A small housing on a drone's nose holds a camera between two lamps. This part lies between the housing and the cover behind it. Datum: the housing's centre, seen from the front.

- The housing's rim is 92 x 32 mm with 15.5 mm corners. A hump 44 mm wide, with 7 mm corners, rises to 20 mm above the centre.
- Two screw bosses, 6.1 mm across, stand at x = ±15.5 and hold the housing 1 mm off the cover.
- Camera and lamps are loose cylinders with flat backs 18 mm across, at x = -31, 0 and 31. They must be held forward against the housing, where their backs lie level with its rim.
- A 2.5 mm lead leaves the middle of each back, through a 9 mm hole in the cover.
- Keep out rain and pesticide mist.
- 500 a year.

One soft sheet can do both jobs, sealing the rim and pushing the three units forward. I use closed-cell foam, which doesn't soak up water, and cut it by laser; at this volume a cutting die isn't worth keeping.

- The sheet is 1.5 mm thick. The bosses stop the housing at 1 mm, so the foam is squeezed by a third, however hard the screws are tightened.
- The outline follows the housing's rim, hump included, and nothing shows outside. The inner corners beside the hump are rounded 1 mm.
- Three 9 mm holes match the cover's and pass the leads. Round each, a ring of foam out to 18 mm presses on the unit's back.
- The bosses pass through 6.2 mm holes, close enough to locate the gasket while the housing is fitted.

The model, in CadQuery:

```python
"""Nose gasket."""

import cadquery as cq

NOSE = (92, 32, 25)
NOSE_LAMP_X = 31
NOSE_SCREW_X = 15.5
NOSE_BOSS = 6.5
NOSE_XS, NOSE_LEAD_HOLE = (-NOSE_LAMP_X, 0, NOSE_LAMP_X), 9
NOSE_HUMP_WIDTH, NOSE_HUMP = 44, 4  # over the camera
NOSE_GASKET_T = 1.5


hump = (
    cq.Workplane("XY")
    .center(0, NOSE[1] / 4 + NOSE_HUMP)
    .rect(NOSE_HUMP_WIDTH, NOSE[1] / 2)
    .extrude(NOSE_GASKET_T)
    .edges("|Z")
    .fillet(7)
)

gasket = (
    cq.Workplane("XY")
    .rect(*NOSE[:2])
    .extrude(NOSE_GASKET_T)
    .edges("|Z")
    .fillet(NOSE[1] / 2 - 0.5)
    .union(hump)
    .edges("|Z")
    .filter(lambda e: abs(e.Center().y - NOSE[1] / 2) < 0.01 and abs(e.Center().x) < NOSE_HUMP_WIDTH / 2)
    .fillet(1)
    .faces(">Z")
    .workplane(origin=(0, 0, 0))
    .pushPoints([(x, 0) for x in NOSE_XS])
    .hole(NOSE_LEAD_HOLE)
    .faces(">Z")
    .workplane(origin=(0, 0, 0))
    .pushPoints([(s * NOSE_SCREW_X, 0) for s in (1, -1)])
    .hole(NOSE_BOSS - 0.3)
)

result = gasket
```
